On the nose of a spray gun, this nut clamps the swivelling housing that carries tip and guard. The painter slackens it by hand, turns the fan to a new angle and tightens it again. Datum: the front face of the nose, forward positive.

- Nose thread: 7/8-14 UNF, external, from -9.4 mm to a bevel that starts at -1.2 mm. A 23 mm shoulder lies at -12 mm.
- The housing has a flange, 20.2 mm in diameter and 3 mm thick, that lies on the nose's face. Ahead of it is an 18 mm neck.
- The plastic guard starts at 7.2 mm and must not be touched when the nut is tight.
- Paint pressure pushes the housing forward with 1,450 N.
- Wet, gloved hands; paint and daily washing. Keep the gun's nose light.
- 4,000 a year.

The nut needs a thread behind and an inward lip in front. The lip is 3 mm thick, with an 18.3 mm hole that passes the neck and still overlaps the flange. The 1,450 N bears on the 57 mm² ring between 18.3 and 20.2 mm, which is 25 MPa, so aluminium 6061-T6 will do and keeps the nose light.

A 22.6 mm recess ahead of the thread clears the flange, so the lip always lands on the flange before anything else stops the nut.

The thread is 8 mm long and engages the nose over nearly 7 mm. The nut runs from -8 to 6 mm. That leaves 4 mm to the shoulder behind and 1.2 mm to the guard, enough to slacken it by more than half a turn.

The 27 mm outside is knurled for wet gloves, with bevelled ends. The nut is turned from bar and anodised against paint and washing.

The model, in FreeCAD:

```python
"""Guard nut. z runs forward, and the front face of the nose lies at z = 39.

The knurl on the 27 mm outside, from z = 36 to 43.5, is left out.
"""

import FreeCAD as App
import Part
from FreeCAD import Vector

GUARD_THREAD = (22.2, 1.814)  # 7/8-14 UNF
GUARD_FACE = 39
NECK_D = 18
NUT_FLOOR = 42
GUARD_NUT = [(GUARD_THREAD[0], 31), (26, 31), (27, 31.5), (27, 44), (25, 45), (NECK_D + 0.3, 45), (NECK_D + 0.3, NUT_FLOOR),
             (22.6, NUT_FLOOR), (22.6, GUARD_FACE), (GUARD_THREAD[0], GUARD_FACE)]

points = [Vector(d / 2, 0, z) for d, z in GUARD_NUT]
profile = Part.Face(Part.makePolygon(points + points[:1]))
result = profile.revolve(Vector(0, 0, 0), Vector(0, 0, 1), 360)

Part.show(result)
```
